The playing surface of a small four-string instrument, which also closes its hollow neck.

- Datum: Y = 0 at the octave, on the centre line; Z = 0 on the neck's rim.
- Neck: 40.8 mm wide at Y = 0 and 35 at Y = 181. Grooves 1.6 mm wide and 1.4 deep, tapered 14° a side, run 1.6 mm inside its edges from Y = 12 to 178. A centre spine ends at Z = 0.
- The body's front starts at Y = 1 and lies at Z = 2.2.
- A lap of the head's cover, 27.8 mm wide and 2.2 high, lies on the neck from Y = 162 to 181.
- Strings: 0.6, 0.9, 0.75 and 0.55 mm, 9 to 10 mm apart at the head, where they drop by about 10°. They end at Y = −176, Z = 11.
- Twelve semitones; clearance unloaded at most 0.3 mm at the first and 2.5 at the octave.
- The neck carries 140 N of string pull for years.
- Yearly need: 50,000.

Pitch depends on where each fret lies, so board, nut and frets are one ABS moulding and nothing is set by hand. Fret n lies at Y = 348 x (2^(−n/12) − 0.5). The zero fret at Y = 174 leaves 350 mm of string, 2 mm more than the formula's length, to make up for the stretch of fretting.

The crowns stand at Z = 6.6. The string rises to 11 over 350 mm, which gives 0.25 mm at the first fret and 2.19 at the octave. The nut's slot floors lie 0.9 mm lower than the crowns, so the strings rest on the zero fret.

For stiffness, a 3.5 mm deck stands on two rails with tongues in the neck's grooves, and a middle rib is cemented to the spine. The channel between the rails takes the head cover's lap. The frets stop 0.7 mm short of the edges and are rounded for the hand.

The part in FreeCAD (millimetres):

```python
"""Fretboard."""

import math

import FreeCAD as App
import Part
from FreeCAD import Vector

BODY_TOP = 1
WALL, RIM, DRAFT = 2.4, 3.2, 2
TONGUE_W = 1.2
TONGUE_H = 1.2
GAP = 0.2
LEAD_IN = 14
NECK_GROOVE = (12, 178)
NUT_Y, NUT_HALF, HEEL_HALF = 181, 17.5, 20.4
LAP_L = 18
TOP_T = 2.2
SCALE, FRETS = 348, 12
BOARD_TOP, BOARD_EDGE, BOARD_DRAFT = 5.7, 0.5, 0.7
BOARD_RIB_T = 1.8
BOARD_END, TIP_R = [(15.2, -9), (7, -11.3), (2.8, -13.6)], 1.5  # round corner, sweep and point
NUT_L, NUT_TOP, NUT_R, NUT_FLARE = 5.5, 8.5, 2, 15
FRET_W, FRET_H, FRET_R, FRET_DRAFT, FRET_MARGIN = 1.6, 0.9, 0.6, 10, 0.7
NUT_SPACING = 9.7
STRINGS = (0.6, 0.9, 0.75, 0.55)  # G, C, E, A


def fret_y(n):
    return SCALE * (2 ** (-n / 12) - 0.5)


def neck_half(y):
    return HEEL_HALF + (NUT_HALF - HEEL_HALF) * y / NUT_Y


def symmetric_wire(right, middle=()):
    """Closed wire from the lines and arcs of its right half; middle is the arc point between the halves, if any."""
    left = [[Vector(-p.x, p.y, p.z) for p in reversed(piece)] for piece in reversed(right)]
    pieces = right + [[right[-1][-1], *middle, left[0][0]]] + left + [[left[-1][-1], right[0][0]]]
    return Part.Wire([(Part.Arc(*p) if len(p) == 3 else Part.LineSegment(*p)).toShape() for p in pieces])


def tapered(plan, z, height, angle):
    """Solid that narrows from z on; plan(inset, z) gives its outline."""
    inset = abs(height) * math.tan(math.radians(angle))
    return Part.makeLoft([plan(0, z), plan(inset, z + height)], True, True)


def rectangle(y, width, length):
    """Plan of a rectangle centred on (0, y)."""

    def plan(inset, z):
        a, b = width / 2 - inset, length / 2 - inset
        return symmetric_wire([[Vector(a, y - b, z), Vector(a, y + b, z)]])

    return plan


def top_edges(shape, z):
    return [e for e in shape.Edges if all(abs(v.Z - z) < 1e-5 for v in e.Vertexes)]


def ridge(plan, height, angle):
    """A tongue, groove or rib that hangs from z = 0 and narrows toward its tip."""
    return tapered(plan, 0, -height, angle)


def edge_ridges(half, start, end, width, height):
    """Two straight ridges along the middle of the rim of neck or head."""
    slant = math.hypot(1, (half(end) - half(start)) / (end - start))

    def strip(inset, z):
        side = width / 2 - inset * slant
        y1, y2 = start + inset, end - inset
        a, b = half(y1) - RIM / 2, half(y2) - RIM / 2
        corners = [(a - side, y1), (a + side, y1), (b + side, y2), (b - side, y2), (a - side, y1)]
        return Part.makePolygon([Vector(x, y, z) for x, y in corners])

    right = ridge(strip, height, LEAD_IN)
    return [right, right.mirror(Vector(0, 0, 0), Vector(1, 0, 0))]


def string_xs(spacing):
    return [(k - 1.5) * spacing for k in range(4)]


def board_relief():
    """What is hollow under the fretboard: the step where its end lies on the soundboard, and a channel between two rails."""
    far = 100
    step = BODY_TOP + GAP
    along = Vector(NUT_HALF - HEEL_HALF, NUT_Y, 0).normalize()
    inward = Vector(-along.y, along.x, 0)
    diagonal = (inward + Vector(0, -1, 0)).normalize()

    def plan(inset, z):
        r = max(inset, 0.001)  # the rails' corners are sharp at the bottom and get rounder upward
        corner = Vector(neck_half(step) - RIM, step, z)
        outer = Vector(far / 2, step - r, z)
        arc = [corner + Vector(0, -r, 0), corner + diagonal * r, corner + inward * r]
        return symmetric_wire(
            [
                [Vector(far / 2, step - far, z), outer],
                [outer, arc[0]],
                arc,
                [arc[2], arc[2] + along * (NUT_Y + far)],
            ]
        )

    return tapered(plan, 0, TOP_T, DRAFT + 1)


def board_plan(inset, z):
    """Outline of the board, with a rounded point at its end."""

    def inside(point, heading):
        return Vector(point.x + inset * heading.y, point.y - inset * heading.x, z)

    point = Vector(HEEL_HALF, 0, 0)
    heading = Vector(HEEL_HALF - NUT_HALF, -NUT_Y, 0).normalize()
    nut_y = NUT_Y - inset
    right = [[Vector(neck_half(nut_y) + inset / heading.y, nut_y, z), inside(point, heading)]]

    # each arc is tangent to the piece before it
    for x, y in BOARD_END:
        end = Vector(x, y, 0)
        length = (end - point).Length
        chord = (end - point).normalize()
        cosine = heading.dot(chord)
        middle = (point + end) * 0.5 + (heading - chord * cosine) * (length / 2 / (1 + cosine))
        end_heading = chord * (2 * cosine) - heading
        right.append([inside(point, heading), inside(middle, chord), inside(end, end_heading)])
        point, heading = end, end_heading

    # straight flanks run on from the last arc and meet in the rounded point
    x, y = BOARD_END[-1]
    tip_y = y - x * heading.y / heading.x
    center_y = tip_y - TIP_R / heading.x
    flank = Vector(-TIP_R * heading.y, center_y + TIP_R * heading.x, 0)
    right.append([inside(point, heading), inside(flank, heading)])
    return symmetric_wire(right, [Vector(0, center_y - TIP_R + inset, z)])


def make_nut():
    nut = tapered(rectangle(NUT_Y - NUT_L / 2, 2 * NUT_HALF, NUT_L), 0, NUT_TOP, BOARD_DRAFT)
    nut = nut.makeFillet(NUT_R, top_edges(nut, NUT_TOP))
    flare = (NUT_TOP - BOARD_TOP) * math.tan(math.radians(NUT_FLARE))
    y = NUT_Y - 1.5 * NUT_L
    for x, d in zip(string_xs(NUT_SPACING), STRINGS):  # flared slots, as wide at the floor as their strings
        a, b = d / 2, d / 2 + flare
        profile = Part.makePolygon(
            [
                Vector(x - a, y, BOARD_TOP),
                Vector(x + a, y, BOARD_TOP),
                Vector(x + b, y, NUT_TOP),
                Vector(x - b, y, NUT_TOP),
                Vector(x - a, y, BOARD_TOP),
            ]
        )
        nut = nut.cut(Part.Face(profile).extrude(Vector(0, 3 * NUT_L, 0)))
    return nut


def make_fret(y):
    x = neck_half(y) - FRET_MARGIN - FRET_W / 2

    def plan(inset, z):
        r = FRET_W / 2 - inset
        return symmetric_wire([[Vector(x, y - r, z), Vector(x + r, y, z), Vector(x, y + r, z)]])

    fret = tapered(plan, BOARD_TOP, FRET_H, FRET_DRAFT)
    return fret.makeFillet(FRET_R, top_edges(fret, BOARD_TOP + FRET_H))


def make_fretboard():
    """Nut and frets are moulded with the board."""
    board = tapered(board_plan, 0, BOARD_TOP, BOARD_DRAFT)
    rim = [e for e in top_edges(board, BOARD_TOP) if e.CenterOfMass.y < NUT_Y - 1]
    board = board.makeFillet(BOARD_EDGE, rim)
    board = board.fuse(make_nut()).removeSplitter()

    board = board.multiFuse([make_fret(fret_y(n)) for n in range(FRETS + 1)])

    board = board.cut(board_relief())

    # cored nut
    core = tapered(
        rectangle(NUT_Y - NUT_L / 2 - 0.1, 2 * (NUT_HALF - RIM - 0.5), 1.6), 0, BOARD_TOP - 1.2, DRAFT
    )
    board = board.cut(core)

    # a rib that is cemented on the neck's spine
    rib_l = NUT_Y - LAP_L - BODY_TOP - 2 * WALL
    rib = tapered(rectangle(BODY_TOP + WALL + rib_l / 2, BOARD_RIB_T, rib_l), TOP_T, -TOP_T, DRAFT)
    board = board.fuse(rib)

    for tongue in edge_ridges(neck_half, NECK_GROOVE[0] + 2 * GAP, NECK_GROOVE[1] - 2 * GAP, TONGUE_W, TONGUE_H):
        board = board.fuse(tongue)
    return board.removeSplitter()


result = make_fretboard()
Part.show(result)
```
